Please design the seal between the lower shell and the cover of an electronics housing that flies outdoors in rain. It also shows from outside as a coloured stripe, and it has to line the two mouldings up, since they have no other register.

Take the shell's rim as zero height. The outline there is 183.1 mm square, with two rear corners of 18 mm radius and two front corners of 47 mm. The outer walls lean outward by 2.8° going up. Both walls are 2 mm thick. The cover's edge sits 5 mm above the rim on the same leaning lines, and screws pull it down to that gap. Inside, the cover's wall leans inward by 1°. Keep within 5 mm of the outside face and 4 mm above and below the gap, because pumps and an air tank are close. The tank lies behind the rear wall: there, the part that reaches down into the shell must keep within 3.8 mm of the outside face. We build 300 a year.

The joint has to keep rain out with light screw pressure on thin plastic walls, so the band is soft silicone, compression moulded in one closed loop with no splice.

A 5 mm high rim fills the gap and follows the 2.8° lean, so it runs flush with both walls. A flat rim would need pressure over the full 2 mm wall. Instead, a bead 0.8 mm wide and 0.6 mm high runs along the middle of each wall edge. Free height over the beads is 6.2 mm, and closing to 5 mm squeezes that by 19%.

Lips reach 3 mm down into the shell and 3 mm up into the cover, and line up the two mouldings from inside. The lower lip is 1.45 mm thick, and starts 0.05 mm clear of the shell's wall at its lower edge. Carried straight up, its outer face would stand 0.39 to 0.44 mm clear of the cover's wall, and the cover could sit about 0.4 mm off to any side. So the outer face of the upper lip stands 0.34 mm further out, which makes this lip 1.79 mm thick, and leaves 0.05 mm at its upper edge and 0.10 mm at its foot. The lips' inner face is 3.5 mm from the outside at the lower edge and 4.0 mm at the upper, within the room given. At the rear it passes the air tank by 0.7 mm.

The model, in FreeCAD:

```python
"""Band. The cover's seal: it shows as a band between shell and cover, its lips line the two up, and its beads are squeezed flat, by 19% of its height.
The shell's rim, the brief's zero height, is at z = 135.5 here, and the rear is toward +Y."""

import math
import FreeCAD as App
import Part
from FreeCAD import Vector

FLOOR_Z = 53
HOUSING_W, HOUSING_TAPER = 175, 2.8  # square at the floor, and the lean of the walls
FRONT_R = 43
REAR_R = 14
WALL = 2
BAND_Z, BAND_H, BAND_LIP, BAND_BEAD = 135.5, 5, 3, 0.6


def plan(z, inset=0):
    """The housing's outline at a height, drawn in by inset."""
    grow = (z - FLOOR_Z) * math.tan(math.radians(HOUSING_TAPER)) - inset
    h = HOUSING_W / 2 + grow
    rear, front = REAR_R + grow, FRONT_R + grow
    k = 1 - math.sqrt(0.5)  # from a corner to the middle of its arc, per radius

    def line(a, b):
        return Part.LineSegment(Vector(*a, z), Vector(*b, z)).toShape()

    def arc(a, b, c):
        return Part.Arc(Vector(*a, z), Vector(*b, z), Vector(*c, z)).toShape()

    return Part.Wire([
        line((-h + front, -h), (h - front, -h)),
        arc((h - front, -h), (h - front * k, -h + front * k), (h, -h + front)),
        line((h, -h + front), (h, h - rear)),
        arc((h, h - rear), (h - rear * k, h - rear * k), (h - rear, h)),
        line((h - rear, h), (-h + rear, h)),
        arc((-h + rear, h), (-h + rear * k, h - rear * k), (-h, h - rear)),
        line((-h, h - rear), (-h, -h + front)),
        arc((-h, -h + front), (-h + front * k, -h + front * k), (-h + front, -h)),
    ])


def prism(z, inset, height):
    """The outline at a height, drawn in by inset and extruded straight up."""
    return Part.Face(plan(z, inset)).extrude(Vector(0, 0, height))


low, high = BAND_Z - BAND_LIP, BAND_Z + BAND_H + BAND_LIP
part = Part.makeLoft([plan(BAND_Z), plan(BAND_Z + BAND_H)], True, True)
part = part.fuse(prism(low, WALL + 0.05, high - low))
part = part.fuse(prism(BAND_Z + BAND_H, WALL + 0.1, BAND_LIP))  # the upper lip stands further out, to meet the cover's wall
part = part.removeSplitter()
part = part.cut(prism(low, WALL + 1.5, high - low))
for z in (BAND_Z - BAND_BEAD, BAND_Z + BAND_H):
    bead = prism(z, WALL / 2 - 0.4, BAND_BEAD).cut(prism(z, WALL / 2 + 0.4, BAND_BEAD))
    part = part.fuse(bead)

result = part.removeSplitter()
Part.show(result)
```
